Medicine compartments in a delivery robot need a wipeable lining, and this part forms the floor and one side wall. With z = 0 on top of the supporting rails, y = 0 at the compartment's middle and x = 0 at the robot's middle, the compartment is 274 mm wide and 386 mm high to the next rails.

Rails 30 mm wide run under it along y at x = ±210 and along x at y = 0. The upper half brings the roof and the other wall, whose inner face is at y = -136.2. A back panel with 15 mm flanges ends at x = 223, and the door's frame is at x = -225.

M4 nuts can sit along the rails' slots: in their top faces, and in the outer face at x = 225, 15 mm below the top. In that outer face a frame screw's head fills the slot at y = 0, and the tab of a lining below takes y = -131 to -3. The load is 10 kg. The lining slides in from the +x side and should also brace the frame there. 1,200 a year; disinfected daily.

Daily disinfectant points to stainless steel, and the rails carry the floor along three lines, so 0.8 mm of 304 should do for 10 kg; a loaded sample will show whether it drums. The blank is laser cut and bent three times.

One bend raises the full side wall and another a 15 mm lip on the far side. The lip stands inside the upper half's wall, so the seam is off the floor and can be spot welded and sealed. The wall stops at z = 383.4, which leaves room for the roof sheet.

The third bend turns a tab, 128 mm wide, down over the outer rail at x = 225. Two 5.5 mm holes, 86 mm apart, screw it to that rail's slot. The upper half's tab is screwed to the rail above in the same way, so the welded lining, with its back panel, keeps that side of the frame from leaning. Screws in two 5 mm holes at x = -210 hold the front edge down; their heads have to be wiped round. Both sets of screws can be undone, so the lining draws out again.

The part in CadQuery (millimetres):

```python
"""Lower liner half. Here z = 0 is at half the lining's height, 192.5 above the top of the rails."""

import cadquery as cq

BAR = 30
FRAME_X = 210
CELL_W = 274
CELL_H = 386
LINER = 0.8
FRAME_FACE = FRAME_X + BAR / 2
LINER_H, LINER_BACK, LINER_LAP = CELL_H - 1, FRAME_FACE - 17, 15
LINER_TAB, LINER_TAB_SCREWS = (67, 128), (24, 110)  # middle and width; by their tabs the liners brace the frame's +x side
LINER_SCREWS = [(-FRAME_X, -100), (-FRAME_X, 100)]  # their heads lie below the sill of the door's frame, 4 above the rails
CLEAR_M5 = 5.5
BEND = 2 * LINER  # outside radius of the bends; the inside radius is LINER


def liner_half(gap):
    """Floor and one side; turned over, roof and other side. Its tab reaches over the gap to a rail's slot."""
    y, z, back = CELL_W / 2, LINER_H / 2, LINER_BACK + LINER_LAP
    slot = -z - gap - BAR / 2
    sheet = (
        cq.Workplane("YZ", origin=(-FRAME_FACE, 0, 0))
        .moveTo(LINER - y, LINER_LAP - z)
        .lineTo(LINER - y, BEND - z)
        .tangentArcPoint((BEND, -BEND))
        .lineTo(y - BEND, -z)
        .tangentArcPoint((BEND, BEND))
        .lineTo(y, z - 2 * LINER)
        .lineTo(y - LINER, z - 2 * LINER)
        .lineTo(y - LINER, BEND - z)
        .tangentArcPoint((-LINER, -LINER))
        .lineTo(LINER - y + BEND, LINER - z)
        .tangentArcPoint((-LINER, LINER))
        .lineTo(2 * LINER - y, LINER_LAP - z)
        .close()
        .extrude(back + FRAME_FACE)
    )
    tab = (
        cq.Workplane("XZ", origin=(0, LINER_TAB[0], 0))
        .moveTo(back - 1, -z)
        .lineTo(FRAME_FACE - LINER, -z)
        .tangentArcPoint((LINER, -LINER))
        .lineTo(FRAME_FACE, slot - 9)
        .lineTo(FRAME_FACE + LINER, slot - 9)
        .lineTo(FRAME_FACE + LINER, -z - LINER)
        .tangentArcPoint((-BEND, BEND))
        .lineTo(back - 1, LINER - z)
        .close()
        .extrude(LINER_TAB[1] / 2, both=True)
    )
    screws = (
        cq.Workplane("YZ")
        .pushPoints([(u, slot) for u in LINER_TAB_SCREWS])
        .circle(CLEAR_M5 / 2)
        .extrude(2 * FRAME_FACE)
    )
    return sheet.union(tab).cut(screws)


# lies on three rails
screws = cq.Workplane("XY").pushPoints(LINER_SCREWS).circle(5 / 2).extrude(-CELL_H)

result = liner_half(0).cut(screws)
```
